- Cover and bearing retainer for a swinging plate at a robot's elbow. z runs outward along the pivot.
- Hub: bore 52, open end at z = 137, nose 76 across, three M5 threads on a 64 circle.
- Bearing: double-row ball bearing, 52 outside, outer face at z = 118.6. Its outer ring slides in the hub and must be kept from creeping out.
- Inside the hub, the pivot's end turns against this part: a washer 32 across up to z = 122.6, then a screw head 13 across up to z = 130.6.
- Load: only the small side forces of two levelling rods that pull almost in the bearing's plane.
- Keep dust and fingers out. Painted; 100 a year.

The bearing lies 18.4 mm down the hub, so a flat lid wouldn't reach it. I give the lid a hollow spigot of just that length, whose rim stands on the outer ring. The spigot is 51.8 mm outside, 0.2 mm under the bore, so it slips in and leaves the centring to the bearing.

Its inside is 44 mm. The rim touches only the outer ring, and the washer and screw head turn freely within. The floor lies at z = 135, 4.4 mm beyond the head.

The flange is 76 mm across, flush with the hub's nose, and 4 mm thick, with three 5.5 mm holes for M5. Its outer edge is chamfered 1 mm.

All of it is round, so it is turned from S355 bar in one piece and then drilled. Strength decides nothing here.

CAD program (build123d, mm):

```python
"""Triangle cap. Its spigot holds the bearing's outer ring in the hub."""

import math
from build123d import *

CLEAR = {3: 3.4, 4: 4.5, 5: 5.5, 6: 6.6, 8: 9, 10: 11, 12: 13.5, 16: 17.5, 20: 22}
LEAD_IN = 0.5


def polar(length, angle, start=(0, 0)):
    return start[0] + length * math.cos(math.radians(angle)), start[1] + length * math.sin(math.radians(angle))


def bolt_circle(diameter, count, first=0, centre=(0, 0)):
    return [polar(diameter / 2, first + k * 360 / count, centre) for k in range(count)]


LUG_Y = 96
LUG_T = 29
TRUNNION_Z = 98
TRUNNION_OD = 52
TRUNNION_W = 20.6
TRUNNION_LIP = 44
TRUNNION_END = TRUNNION_Z + TRUNNION_W
CRANK_Y = LUG_Y + LUG_T
CRANK_T = 12
TRIANGLE_PILOT = 76
TRIANGLE_SCREWS = bolt_circle(64, 3, 90)
LOW = (Align.CENTER, Align.CENTER, Align.MIN)
HIGH = (Align.CENTER, Align.CENTER, Align.MAX)
CUT = Mode.SUBTRACT


def top(z):
    return Plane.XY.offset(z)


def holes(plane, points, d, depth):
    """Holes that go into the piece against the plane's normal; along it if depth is negative."""
    with Locations(plane), Locations(*points):
        Cylinder(d / 2, abs(depth), align=HIGH if depth > 0 else LOW, mode=CUT)


def outline(points, radius=0, plane=Plane.XY):
    """A closed outline, its corners rounded."""
    if sum(a[0] * b[1] - a[1] * b[0] for a, b in zip(points, points[1:] + points[:1])) < 0:
        points = points[::-1]
    with BuildSketch(plane) as sketch:
        Polygon(*points, align=None)
        if radius:
            fillet(sketch.vertices(), radius)
    return sketch.sketch


def half_section(*corners):
    """The section of a turned piece from corners (diameter, z); a third number chamfers that corner."""
    spots, points = [Vector(c[0] / 2, c[1]) for c in corners], []
    for k, corner in enumerate(corners):
        ways = [(spots[(k + step) % len(spots)] - spots[k]).normalized() for step in (-1, 1)]
        points += [spots[k] + way * corner[2] for way in ways] if len(corner) > 2 else [spots[k]]
    return outline([(p.X, p.Y) for p in points], plane=Plane.XZ)


seat = CRANK_Y + CRANK_T
with BuildPart() as cap:
    revolve(half_section((0, seat - 2), (TRUNNION_LIP, seat - 2), (TRUNNION_LIP, TRUNNION_END), (TRUNNION_OD - 0.2, TRUNNION_END, LEAD_IN), (TRUNNION_OD - 0.2, seat), (TRIANGLE_PILOT, seat), (TRIANGLE_PILOT, seat + 4, 1), (0, seat + 4)))
    holes(top(seat + 4), TRIANGLE_SCREWS, CLEAR[5], 4)

result = cap.part
```
